If the hoist overruns, this lever must trip the upper limit switch before the pump reaches the sheave. Datum is the axis of the switch's shaft, which lies across the dredge.

The shaft is a 14 mm square bar, 100 mm long, with two M5 threads 30 mm apart about its middle. At rest, the face with the threads looks up and forward, so that a flat lever on it slopes 42° down towards the rope. The 10 mm rope hangs opposite the bar's middle, 105 mm in front of the axis and leaves the sheave 128 mm above it. It may swing 9° sideways without touching anything.

A flat disc, 110 mm across, rides up on the rope. In normal work its top stops 88 mm below the axis; contact should come some 40 mm later. The shaft may turn 28°. Spray and grit all season. 20 a year.

The lever must surround the rope without touching it, yet catch the disc. That makes it a fork, cut by laser from 3 mm stainless 304 and folded once.

It is 96 mm wide with a 70 mm gap, so the rope has 30 mm free on each side. At the fork's height that is just over 9° of swing. The prongs lie 35 to 48 mm from the rope's centre, inside the disc's 55 mm radius, so the disc can't slip through.

The arm follows the shaft's 42° slope for 84 mm. A 42° bend then brings the prongs level, 51 mm below the axis, so the flat disc meets them squarely after 37 mm of overrun. The level part is 84 mm long, with the rope near its middle. The gap is open in front, so the paddle comes off without unreeving the rope.

The model, in FreeCAD:

```python
"""Limit paddle. A fork that stands well clear of the rope; the disc on the rope lifts it if the hoist overruns.
The origin is on the bar's threaded face, midway between the threads and 7 mm from the shaft's axis.
The arm is drawn flat along X; in place, X slopes 42 degrees down towards the rope and Z points away from the bar."""

import math
import FreeCAD as App
import Part
from FreeCAD import Vector

CLEAR = {3: 3.4, 4: 4.5, 5: 5.5, 6: 6.6, 8: 9, 10: 11, 12: 13.5, 16: 17.5}  # ISO 273 medium
PADDLE_W, PADDLE_T, PADDLE_ARM, PADDLE_TIP, PADDLE_SLOPE = 96, 3, 84, 84, 42
PADDLE_HEEL = 12
PADDLE_SCREWS = [(0, -15), (0, 15)]
PADDLE_GAP = 70
PADDLE_THROAT = 56


def polar(radius, degrees):
    return radius * math.cos(math.radians(degrees)), radius * math.sin(math.radians(degrees))


def section_point(x, z):
    return Vector(x, -PADDLE_W / 2, z)


run, rise = polar(PADDLE_TIP, PADDLE_SLOPE)

# Bend: inside radius PADDLE_T, outside radius twice that, about one centre
inner, outer = PADDLE_T, 2 * PADDLE_T
bend = section_point(PADDLE_ARM - outer * math.tan(math.radians(PADDLE_SLOPE / 2)), outer)


def on_bend(radius, degrees):
    x, z = polar(radius, degrees - 90)
    return bend + Vector(x, 0, z)


near_heel = section_point(-PADDLE_HEEL, 0)
far_heel = section_point(-PADDLE_HEEL, PADDLE_T)
near_tip = section_point(PADDLE_ARM + run, rise)
dx, dz = polar(PADDLE_T, PADDLE_SLOPE + 90)
far_tip = near_tip + Vector(dx, 0, dz)

near = [on_bend(outer, a) for a in (0, PADDLE_SLOPE / 2, PADDLE_SLOPE)]
far = [on_bend(inner, a) for a in (PADDLE_SLOPE, PADDLE_SLOPE / 2, 0)]
section = Part.Wire([
    Part.LineSegment(near_heel, near[0]).toShape(),
    Part.Arc(*near).toShape(),
    Part.LineSegment(near[2], near_tip).toShape(),
    Part.LineSegment(near_tip, far_tip).toShape(),
    Part.LineSegment(far_tip, far[0]).toShape(),
    Part.Arc(*far).toShape(),
    Part.LineSegment(far[2], far_heel).toShape(),
    Part.LineSegment(far_heel, near_heel).toShape(),
])
paddle = Part.Face(section).extrude(Vector(0, PADDLE_W, 0))

# Screw holes
for x, y in PADDLE_SCREWS:
    paddle = paddle.cut(Part.makeCylinder(CLEAR[5] / 2, 3 * PADDLE_T, Vector(x, y, -PADDLE_T)))

# Gap between the tines, open at the tip
gap = Part.makeBox(2 * PADDLE_ARM, PADDLE_GAP, PADDLE_TIP, Vector(PADDLE_THROAT, -PADDLE_GAP / 2, -PADDLE_T))
corners = [e for e in gap.Edges if e.BoundBox.ZLength > PADDLE_TIP / 2]
gap = gap.makeFillet(20, corners)
paddle = paddle.cut(gap)

result = paddle
Part.show(result)
```
